This is the right wall of the hull and the roof over its track. x runs right from the vehicle's middle, y rearward, z up from the floor; outer face x 210, roof top z 692.

Wall (y/z): belly edge −909/292, −837/186, 640/186, 924/450; drive pilot 130 at −790/305, eight M10 on 165; strut M10 −677/252; track frame M12 at y −515, −365, 115, 265, z 208, 260; bumper M10 at y −880, −926, z 480, 630; M20 ports −700/620, −20/600, 850/580; leads 180/595; 235 by 180 inverter cooler −340/560; winch-well drain at y −815, from z 518 up.

Roof (x/y): gantry M10 at x 278, 328, y −830, −700, −572; M6 250/−465, 385/−465, seven from 236/−357 every 182, five from 348/−305 every 260; antenna post 35 at 398/905. Trim M6 on x 444 at −748/668, −834/668.

The track pulls the drive rearward with 14.8 kN. A pad inside takes the drive's tilting moment. Twenty a year.

Wall, roof and the lip that takes the trim are one 5 mm sheet of 5052-H32, laser-cut and folded twice. No seam then runs along the corner over the track, where mud lies. The inside bend radius is 8 mm.

At full track pull each of the eight drive bolts carries 14.8 / 8 = 1.85 kN, which presses on 10 by 5 mm of sheet with 37 MPa.

The lower edge stands 6 mm below the belly, as a ledge for the weld. In front the wall runs on to y −950, past the last bumper bolts. The window behind the cooler is 208 by 156 mm, which leaves a rim of at least 12 mm to weld on. The well drains through a slot 30 by 14 mm.

The M6 points are 8.7 mm holes for self-clinching nuts, so a cover can be screwed down from one side. The lip reaches down to z 645 and ends at y 600; behind that the roof narrows to x 428.

CAD program (build123d, mm):

```python
"""Hull side right. Here x runs left from the vehicle's middle, so the part lies at negative x, with the wall's outer face at -210."""

import math
from functools import cache
from build123d import *

SIDES = (1, -1)  # the vehicle's left and right
X = (1, 0, 0)
Z = (0, 0, 1)
DOWN = (0, 0, -1)
CLEAR = {3: 3.4, 4: 4.5, 5: 5.5, 6: 6.6, 8: 9, 10: 11, 12: 13.5, 16: 17.5}  # ISO 273, medium
GLAND_THREAD = 20  # M20 x 1.5, EN 60423
CLINCH = {5: 6.4, 6: 8.7}  # holes for self-clinching nuts
SPROCKET = (-790, 305)
BOGIE_Y = (-440, 190)
ARM_BOLTS = [(y, z) for y in (-75, 75) for z in (208, 260)]
HULL_X = 210
HULL_T = 5
HULL_BEND = 8
FLOOR_Z, FENDER_Z, FENDER_X, FENDER_Y, LIP_Z, LIP_END, TAIL_X = 186, 692, 444, (-850, 935), 645, 600, 428
TUB_X = HULL_X - HULL_T
NOSE_Y, TAIL_Y, CHEEK_Y, CHEEK_Z = -909, 924, -950, 670
KEEL = [(NOSE_Y, 292), (-837, FLOOR_Z), (640, FLOOR_Z), (TAIL_Y, 450)]
CORNER_SCREWS = [(-748, 668), (-834, 668)]
CRADLE_Z = 512
CRADLE_T = 6
SCUPPER = (-830, -800, 14)
SINK_AT = (-340, 560)
SINK_WINDOW = (208, 156)
LAMP_GLAND, ANTENNA_GLAND, VENT_AT = SIDE_GLANDS = [(-700, 620), (850, 580), (-20, 600)]
SOCKET_LEADS = (180, 595)
WALL_HOLE = 28
PILOT_D = 130
DRIVE_PCD = 165
DRIVE_BOLTS = 8
STRUT_AT = (-677, 252)
DECK_Y = -440
DECK_SCREWS = [(s * x, -465) for s in SIDES for x in (250, 385)]
HATCH_ROWS = [-357 + 182 * k for k in range(7)]
SIDE_SCREWS = [(s * 236, y) for s in SIDES for y in HATCH_ROWS]
BED_X = 385
BED_Y = DECK_Y + 5
BAY = 260
BAYS = 5
BED_SCREWS = [(BED_X - 37, BED_Y + BAY * (k + 0.5)) for k in range(BAYS)]
FENDER_SCREWS = [p for p in DECK_SCREWS + SIDE_SCREWS + BED_SCREWS if p[0] > 0]
POST_AT = (398, 905)
POST_D = 35
BUMPER_BOLTS = [(y, z) for y in (-880, -926) for z in (480, 630)]
FOOT_BOLTS = [(x, y) for x in (278, 328) for y in (-830, -700, -572)]


def outline(points, plane=Plane.XY):
    """A face through (u, v) or (u, v, corner radius)."""
    if sum(a[0] * b[1] - b[0] * a[1] for a, b in zip(points, [*points[1:], points[0]])) < 0:
        points = points[::-1]
    with BuildSketch() as sketch:
        Polygon(*[p[:2] for p in points], align=None)
        for u, v, *radius in points:
            if radius:
                fillet(sketch.vertices().sort_by_distance((u, v, 0))[0], radius[0])
    return plane * sketch.sketch


def rounded(u0, u1, v0, v1, radius=0, plane=Plane.XY):
    corner = (radius,) if radius else ()
    return outline([(u0, v0, *corner), (u1, v0, *corner), (u1, v1, *corner), (u0, v1, *corner)], plane)


def strip(points, thickness, radius, plane):
    """The section of a bent sheet: one face runs through the points, the metal lies on their left."""
    ways = [(Vector(*b) - Vector(*a)).normalized() for a, b in zip(points, points[1:])]
    near, far = [], []
    for point, a, b in zip(points, [ways[0], *ways], [*ways, ways[-1]]):
        inner = Vector(*point) + Vector(-(a + b).Y, (a + b).X) * (thickness / (1 + a.dot(b)))
        radii = () if a is b else (radius + thickness, radius) if a.cross(b).Z > 0 else (radius, radius + thickness)
        near.append((*point, *radii[:1]))
        far.append((inner.X, inner.Y, *radii[1:]))
    return outline(near + far[::-1], plane)


def at(point, way=Z, x_way=None):
    """A place whose z axis points that way."""
    return Plane(origin=point, x_dir=x_way, z_dir=way).location


def rounds(points, d, length, way=Z, mode=Mode.ADD):
    """Cylinders that start at the points."""
    with Locations(*[at(p, way) for p in points]):
        Cylinder(d / 2, length, align=(Align.CENTER, Align.CENTER, Align.MIN), mode=mode)


def holes(points, d, depth, way=Z):
    rounds(points, d, depth, way, Mode.SUBTRACT)


def circle_of(count, pcd, z=0, start=0):
    return [(pcd / 2 * math.cos(a), pcd / 2 * math.sin(a), z) for a in (math.radians(start + 360 * k / count) for k in range(count))]


def level(points, z):
    return [(x, y, z) for x, y in points]


@cache
def make_hull_side_left():
    """The notches that the fender's bend leaves at belly and cross member are welded shut and dressed flush."""
    bend_z, inset = FENDER_Z - 22, 6
    with BuildPart() as part:
        (nose, knee), (chin, _), (heel, _), (_, tail) = KEEL
        web = [(chin - inset, FLOOR_Z - inset), (heel + inset / 2, FLOOR_Z - inset), (FENDER_Y[1], tail), (FENDER_Y[1], bend_z), (CHEEK_Y, CHEEK_Z, 10), (CHEEK_Y, 460, 10), (nose - inset, 430, 10), (nose - inset, knee - 2)]
        extrude(outline(web, Plane.YZ.offset(TUB_X)), HULL_T)
        fender = [(TUB_X, bend_z), (TUB_X, FENDER_Z), (FENDER_X, FENDER_Z), (FENDER_X, LIP_Z)]
        extrude(strip(fender[::-1], HULL_T, HULL_BEND, Plane.XZ.offset(-LIP_END)), LIP_END - FENDER_Y[0])
        extrude(strip([(TAIL_X, FENDER_Z), *fender[1::-1]], HULL_T, HULL_BEND, Plane.XZ.offset(-FENDER_Y[1])), FENDER_Y[1] - LIP_END)
        holes([(FENDER_X - HULL_T, *p) for p in CORNER_SCREWS], CLINCH[6], HULL_T, X)
        holes([(TUB_X, *SPROCKET)], PILOT_D + 1, HULL_T, X)
        holes([(TUB_X, SPROCKET[0] + u, SPROCKET[1] + v) for u, v, _ in circle_of(DRIVE_BOLTS, DRIVE_PCD)], CLEAR[10], HULL_T, X)
        holes([(TUB_X, y + u, z) for y in BOGIE_Y for u, z in ARM_BOLTS], CLEAR[12], HULL_T, X)
        holes([(TUB_X, *p) for p in (*BUMPER_BOLTS, STRUT_AT)], CLEAR[10], HULL_T, X)
        holes([(TUB_X, *p) for p in SIDE_GLANDS], GLAND_THREAD, HULL_T, X)
        holes([(TUB_X, *SOCKET_LEADS)], WALL_HOLE, HULL_T, X)
        with BuildSketch(Plane.YZ.offset(TUB_X)):
            with Locations(SINK_AT):
                RectangleRounded(*SINK_WINDOW, 5)
            add(rounded(*SCUPPER[:2], CRADLE_Z + CRADLE_T, CRADLE_Z + CRADLE_T + SCUPPER[2], 3))  # drains the winch's well
        extrude(amount=HULL_T, mode=Mode.SUBTRACT)
        holes(level(FOOT_BOLTS, FENDER_Z), CLEAR[10], HULL_T, DOWN)
        holes(level(FENDER_SCREWS, FENDER_Z), CLINCH[6], HULL_T, DOWN)
        holes([(*POST_AT, FENDER_Z)], POST_D + 1, HULL_T, DOWN)
    return part.part


with BuildPart() as part:
    add(make_hull_side_left())
    mirror(about=Plane.YZ, mode=Mode.REPLACE)

result = part.part
```
